The rotor core of a servo motor carries a ring magnet and passes its torque to the shaft. It is a pack 60 mm long, made of 120 of these sheets; we need 240,000 a year.

The magnet has eight poles and a bore of 43 mm. It is brittle and is held on soft silicone beads, which need about 0.15 mm all round, since the core grows more than the magnet when it reaches 120 °C. The core also closes the magnetic path from each pole to the next.

On the inside is the shaft, 28.08 mm across, with a keyway 4 mm wide whose floor lies 12 mm from the axis. The finished pack is pressed on. Peak torque is 13.5 N·m, in both directions.

At this number a progressive die is the natural tool, fed with 0.5 mm electrical steel strip that comes coated with bonding varnish. The sheets are stacked on a mandrel and baked into one pack.

The outside is 42.7 mm, which leaves the 0.15 mm for the silicone. The bore is 28.05 mm, a 0.03 mm press on the shaft. Between them stands a ring 7.3 mm wide. Half a pole's flux, 8.4 mm of arc, has to turn through it, so the steel works only a little harder than the magnet's own face.

A tab in the bore replaces a loose key. It is 3.9 mm wide, 0.05 mm free on each side, and stops 0.3 mm above the keyway's floor so that the bore alone centres the sheet. Shared by 120 tabs, peak torque puts about 9 N on each, even if the press fit carried nothing.

The model, in CadQuery:

```python
"""Rotor lamination."""

import cadquery as cq

TIGHT = 0.03  # interference of press fits, on the shaft
RING_FIT = 0.08
SHEET_T = 0.5
MAGNET_ID = 43
GLUE_GAP = 0.15  # a side
CORE_SEAT_D, CORE_KEY_W, CORE_KEY_DEEP = 28, 4, 2
CORE_BORE = CORE_SEAT_D + RING_FIT - TIGHT
CORE_D = MAGNET_ID - 2 * GLUE_GAP
TAB_W, TAB_TIP = CORE_KEY_W - 0.1, CORE_SEAT_D / 2 - CORE_KEY_DEEP + 0.3

tab = (
    cq.Workplane("XY")
    .center(0, TAB_TIP + CORE_KEY_DEEP)
    .rect(TAB_W, 2 * CORE_KEY_DEEP)
    .extrude(SHEET_T)
    .edges("|Z")
    .fillet(0.4)
)

sheet = (
    cq.Workplane("XY")
    .circle(CORE_D / 2)
    .circle(CORE_BORE / 2)
    .extrude(SHEET_T)
    .union(tab)
)

result = sheet
```
